- Each of a pipetting head's 96 channels ends in one of these: it holds a disposable tip and leads air to it. That makes 28,800 a year.
- Datum: the head block's underside, depths downward.
- Block: a 4.2 mm bore, in which a piston comes down to 4.5 mm above the datum. The joint must be airtight.
- Tip: its rim stops at depth 7 and snaps over a catch 5.4 mm across, within the next 2.2 mm. It must let go at about 6 N.
- Seal: an O-ring, 3 mm inside and 0.8 mm thick, at depth 12, inside the tip.
- A stripper plate slides round it, with 6.7 mm holes.
- Pressing on a tip: 12.5 N.
- Air path at least 1.5 mm wide.
- Wetted by splashes and disinfectant.

Nearly 29,000 a year pay for a mould. PPS with 40% glass resists disinfectants and keeps its size.

The shank is 4.08 mm across and 4 mm long, so it stays 0.5 mm short of the piston, and the thin gap round it takes epoxy, which holds and seals. Below it, a 6.2 mm body slides freely in the stripper and ends in the stop shoulder, which takes the 12.5 N.

A full ring as a catch would grip too hard. Three lobes, 5.4 mm across, let the tip's rim flex between them.

The mould parts lengthwise, and a parting line across the seal would leak. So the O-ring's groove is turned after moulding: 1.1 mm wide, 3.04 mm at its root. Only 0.7 mm of wall remains there, but the shoulder above carries the push. The bore is 1.6 mm at its waist and widens both ways, so two core pins draw out.

CAD program (build123d, mm):

```python
"""Tip fitting. A tip's rim snaps over three lobes and up to the stop shoulder, and an O-ring seals it, in a groove that is turned after moulding; epoxy holds and seals the shank in the block."""

import functools
import math
from build123d import *

CYLINDER_D = 4.2
FITTING_SHANK, FITTING_D, FITTING_BORE, FITTING_WAIST, FITTING_Z = 4, 6.2, 1.6, -12, (-7, -9.2, -18.5)  # stop shoulder, end of the lobes, tip
FITTING_NECK, FITTING_NOSE, LOBE_D, LOBE_R, LOBE_OFFSET = 4.7, (4.2, 3.5), 5.4, 3.6, 1.2
TIP_SEAL, TIP_SEAL_Z, TIP_GROOVE = (3, 0.8), -12, 1.1


def ring(d, count, x=0, y=0, start=0):
    return [(x + d / 2 * math.cos(a := math.radians(start + 360 * k / count)), y + d / 2 * math.sin(a)) for k in range(count)]


def outline(points, plane=Plane.XY):
    """A polygon; a third number rounds that corner."""
    with BuildSketch(plane) as sketch:
        Polygon(*[p[:2] for p in points], align=None)
        for u, v, r in (p for p in points if len(p) == 3):
            fillet(sketch.vertices().sort_by_distance((u, v, 0))[0], r)
    return sketch.sketch


def rods(places, d, z0, z1, mode=Mode.ADD):
    """A cylinder at each place, from z0 to z1 along that place's own z."""
    with Locations(*places), Locations((0, 0, (z0 + z1) / 2)):
        Cylinder(d / 2, abs(z1 - z0), mode=mode)


@functools.cache
def spun(*profile):
    """The solid that (diameter, z) corners sweep about z."""
    return Solid.revolve(outline([(d / 2, z) for d, z in profile], Plane.XZ).face(), 360, Axis.Z)


def turned(*profile):
    add(spun(*profile))


TIP_GROOVE_ROOT = TIP_SEAL[0] + 0.04

d, b, (shoulder, lobes, tip), (nose, end) = CYLINDER_D - 0.12, FITTING_BORE, FITTING_Z, FITTING_NOSE
root, upper, lower = TIP_GROOVE_ROOT, TIP_SEAL_Z + TIP_GROOVE / 2, TIP_SEAL_Z - TIP_GROOVE / 2
with BuildPart() as barb:
    turned((nose - 1, shoulder - 0.5), (FITTING_NECK, shoulder - 0.5), (LOBE_D, shoulder - 1), (LOBE_D, shoulder - 1.3), (nose, lobes), (nose - 1, lobes))
    for centre in ring(2 * LOBE_OFFSET, 3):
        rods([centre], 2 * LOBE_R, lobes, shoulder, Mode.INTERSECT)
with BuildPart() as fitting:
    turned((b + 0.4, FITTING_SHANK), (d - 0.6, FITTING_SHANK), (d, FITTING_SHANK - 0.6), (d, 0), (FITTING_D, 0), (FITTING_D, shoulder), (FITTING_NECK, shoulder), (FITTING_NECK, shoulder - 0.5),
           (nose, shoulder - 0.5), (nose, upper), (root, upper), (root, lower), (nose - 0.2, lower), (end, tip), (b + 0.3, tip), (b, FITTING_WAIST))
    add(barb.part)

result = fitting.part
```
